Where cables enter the driver boxes of a leg frame, 40 a year, something must close the gaps round the plugs against splashes, behind lid windows that leave 0.7 mm on every side of each plug. With x from the box's middle and z from its underside, the plugs (width x height) are centred at (-1.6, 18.8) for 12.9 x 6.9 mm with a 4.5 mm wide latch 3 mm higher, (-19.5, 17.3) for 11.7 x 5.5, (13.8, 16.7) for 8.8 x 4.2, (26, 16.7) for 7.5 x 4.2 and (20, 10.2) for 5.8 x 4.5, the last absent in half the boxes, whose lids have no window there. The lid is 68 mm wide inside, the base's rim reaches z = 6 mm, the circuit board's edge, from z = 13 to 14.6 mm, stands 1.5 mm behind the lid's wall, and the plugs are pushed in and pulled out at service.

Five plugs of different shapes, pulled now and then, call for something soft that grips them all at once. A sheet of closed-cell EPDM sponge does it, self-adhesive so that it stays on the lid's wall when a plug is pushed in.

Each opening is 0.3 mm smaller than its plug on every side, so the sponge hugs the plug and covers the 0.7 mm gap of the window. The largest opening has a notch for the latch.

The sheet is 2 mm thick in a gap of 1.5 mm, so the board's edge presses it to the wall by a quarter of its thickness and backs it when a plug is pushed in. It does so only along a strip 1.6 mm high, between the small plug and the other four; elsewhere the adhesive alone holds the sponge.

It is 64 x 23 mm and starts at the rim's top. That leaves at least 2 mm of sponge round the outer openings. One pattern serves every box: where the small plug is absent, the lid's closed wall covers its opening.

CAD program (CadQuery, mm):

```python
"""Upper plug seal, drawn flat: y is the height over the box's underside, and the face at z = 0 sticks to the lid's wall."""

import cadquery as cq

BOX_RIM_H = 6
DRIVER_Z = 13
BOARD_T = 1.6
BUS_PLUG_X = -1.6
PLUG_AXIS = 4.2
# x, end, axis, wide, high: its place, and its plug's height over the board and section
DRIVER_SOCKETS = {"J1": (BUS_PLUG_X, 1, PLUG_AXIS, 12.9, 6.9), "J2": (BUS_PLUG_X, -1, PLUG_AXIS, 12.9, 6.9),  # Micro-Fit 3.0
                  "J3": (-19.5, 1, 2.7, 11.7, 5.5),  # MR30
                  "J4": (13.8, 1, 2.1, 8.8, 4.2), "J5": (26, 1, 2.1, 7.5, 4.2), "J6": (17, -1, 2.1, 6.3, 4.2),  # JST GH
                  "J7": (20, 1, -4.4, 5.8, 4.5)}  # JST PH, under the board
BUS_PLUGS = ("J1", "J2")
LATCH_W = 4.5
LATCH_H = 3
PLUG_SEAL_W, PLUG_SEAL_H, PLUG_SEAL_T, PLUG_SEAL_GRIP = 64, 23, 2, 0.3  # EPDM sponge behind each end's windows seals round the plugs; the board's edge backs it


def plug_ways(refs, end, play, thickness):
    """The sections of the plugs at one end of a box."""
    ways = cq.Workplane("XY")
    for ref in refs:
        x, socket_end, axis, wide, high = DRIVER_SOCKETS[ref]
        if socket_end == end:
            y = DRIVER_Z + BOARD_T + axis
            ways = ways.moveTo(x, y).rect(wide + 2 * play, high + 2 * play).extrude(thickness)
            if ref in BUS_PLUGS:
                latch_top = high / 2 + LATCH_H + play
                ways = ways.moveTo(x, y + latch_top / 2).rect(LATCH_W + 2 * play, latch_top).extrude(thickness)
    return ways


def plug_seal(end, thickness):
    ways = plug_ways(DRIVER_SOCKETS, end, -PLUG_SEAL_GRIP, thickness)
    return (
        cq.Workplane("XY")
        .moveTo(0, BOX_RIM_H + PLUG_SEAL_H / 2)
        .rect(PLUG_SEAL_W, PLUG_SEAL_H)
        .extrude(thickness)
        .edges("|Z")
        .fillet(2)
        .cut(ways)
    )


result = plug_seal(1, PLUG_SEAL_T)
```
